Light for a car radio's display comes from small lamps on the circuit board, at the left and right ends of the glass. One part has to spread it evenly behind the picture.

- Display glass: 90 x 23.5 mm, its back 3.1 mm in front of the board.
- Visible area: 85 x 19.5 mm, with its lower edge 1.5 mm above that of the glass and its left edge 2.5 mm in from the left.
- The glass is carried by this part and must not shift sideways on the board, which may be drilled; it is 1.2 mm thick.
- The glass's pins run to the board just above its upper edge.
- Parked-car heat to 85 °C.
- Yearly need: 60,000.

Lamps at the ends call for a light guide that fills the gap, so this is a block, 2.9 mm thick, between board and glass. It is moulded in clear polycarbonate, which keeps its shape at 85 °C. White plastic would throw most of the light out near the lamps, and the middle lies 43.5 mm from either end, so it would stay dark. Instead, the mould gives the back a matt pattern that grows denser towards the middle, over a white print on the board.

The block is 87 x 21.5 mm, 1 mm larger than the visible area on every side, so its edges stay out of sight. That also keeps it inside the glass outline and clear of the pins. The sides have 1 degree of draft and the corners a 1 mm radius.

Two 1.1 mm pegs on the back, one near each end, drop into the board and stop the block shifting. They stand 83 mm apart, and from 20 to 85 °C the block outgrows the board by 83 x 65 x 0.000055 = 0.3 mm. Two round holes of 1.2 mm would bind, so only the right one is round; the left one is a slot, 1.2 x 2 mm, along the block. Inside the visible area, the pegs would draw light out of the clear block and show as spots. So they stand on two small lugs on the upper edge, with their middles 1.5 mm above the visible area. The lugs end 2.2 mm above it, still under the glass, which reaches 2.5 mm. The board's designer is asked for the hole and the slot at these places, and for the white print behind the block. Tape holds the block to the board and the glass to the block. If the block took up the whole 3.1 mm, two layers of 0.1 mm tape would push the glass 0.2 mm forward, so it is 2.9 mm thick. Both tapes run only round the edge, outside the visible area, as they would draw light out of the guide. The evenness of the light is still to be tested.

CAD program (CadQuery, mm):

```python
"""Diffuser, seen from the front.

The glass's lower left corner is at x = -30, y = 18.5. The board's front is at z = 1.8, and z runs towards the glass.
"""

import cadquery as cq

KEY_BOARD = 1.8
KEY_BOARD_T = 1.2
DISPLAY = (-27.5, 57.5, 20, 39.5)
GLASS_H = (4.9, 7.7)
TAPE = 0.1  # one layer behind the block, one in front
BLOCK_H = (KEY_BOARD + TAPE, GLASS_H[0] - TAPE)  # the mould gives the back its matt pattern
LUG = (1.8, 2.2)  # width, and height above the visible area
KEY_PEGS = [(DISPLAY[0] + 1, DISPLAY[3] + 1.5), (DISPLAY[1] - 1, DISPLAY[3] + 1.5)]  # slot in the board, round hole

u0, u1, v0, v1 = DISPLAY
outline = cq.Sketch().rect(u1 - u0 + 2, v1 - v0 + 2).vertices().fillet(1)

plate = (
    cq.Workplane("XY", origin=((u0 + u1) / 2, (v0 + v1) / 2, BLOCK_H[1]))
    .placeSketch(outline)
    .extrude(BLOCK_H[0] - BLOCK_H[1], taper=1)
)
lugs = (
    cq.Workplane("XY", origin=(0, 0, BLOCK_H[1]))
    .pushPoints([(u, v1 + LUG[1] / 2) for u, _ in KEY_PEGS])
    .rect(*LUG)
    .extrude(BLOCK_H[0] - BLOCK_H[1], taper=1)
)
pegs = (
    cq.Workplane("XY", origin=(0, 0, BLOCK_H[0]))
    .pushPoints(KEY_PEGS)
    .circle(1.1 / 2)
    .extrude(KEY_BOARD - KEY_BOARD_T - BLOCK_H[0])
)

result = plate.union(lugs).union(pegs)
```
